Hold a 1.1 kg radio receiver on a forestry machine that shakes and stands in the rain. The receiver has two M6 threads in its flat back; the second lies 60 mm to the right of the first and 75 above it. From the first thread, its housing reaches 80 mm left, 85 right, 20 down and 98 up. The only support is a steel tube of 63.5 mm that passes on the far side of the receiver's back. At the height of the first thread its axis is 90 mm to the left, and it leans 25 degrees from the vertical toward the receiver. 100 a year.

The tube passes close behind the receiver's left edge, so a flat plate that touches it can be welded straight on, with no bracket between.

It is laser cut from 3.04 mm S235, 170 x 112 mm, with 8 mm corners. To the left it reaches 10 mm past the housing, because the tube's line of contact runs there; over about 105 mm of that line the plate can be welded. On the other three sides it stays 3 to 5 mm inside the housing, so no edge catches branches.

Two 7 mm holes match the receiver's threads. Both lie clear of the tube, so a spanner reaches the screws from the tube's side, and the receiver comes off without touching the weld. The plate is painted with the frame.

The model, in FreeCAD:

```python
"""Receiver plate, seen from the receiver's side: x points right, y up, and z from the tube toward the receiver.

The origin is the machine's; the receiver's first thread lies at (-225, 1405).
"""

import FreeCAD as App
import Part
from FreeCAD import Vector

T3 = 3.04
CLEAR = {3: 3.4, 5: 5.5, 6: 7, 8: 9, 10: 11, 12: 13.5, 16: 17.5}
RECEIVER_SCREWS = [(-225, 1405), (-165, 1480)]


def frame(u0, u1, v0, v1, thickness, r):
    """A plate between the given sides, with its upright edges rounded by r."""
    box = Part.makeBox(u1 - u0, v1 - v0, thickness, Vector(u0, v0, 0))
    upright = [e for e in box.Edges if abs(e.Vertexes[0].Z - e.Vertexes[1].Z) > thickness / 2]
    return box.makeFillet(r, upright)


def holes(d, points, reach=30):
    """Holes square to the XY plane, which reach so far to both sides of it."""
    return [Part.makeCylinder(d / 2, 2 * reach, Vector(x, y, -reach)) for x, y in points]


part = frame(-315, -145, 1388, 1500, T3, 8)
for hole in holes(CLEAR[6], RECEIVER_SCREWS):
    part = part.cut(hole)

result = part
Part.show(result)
```
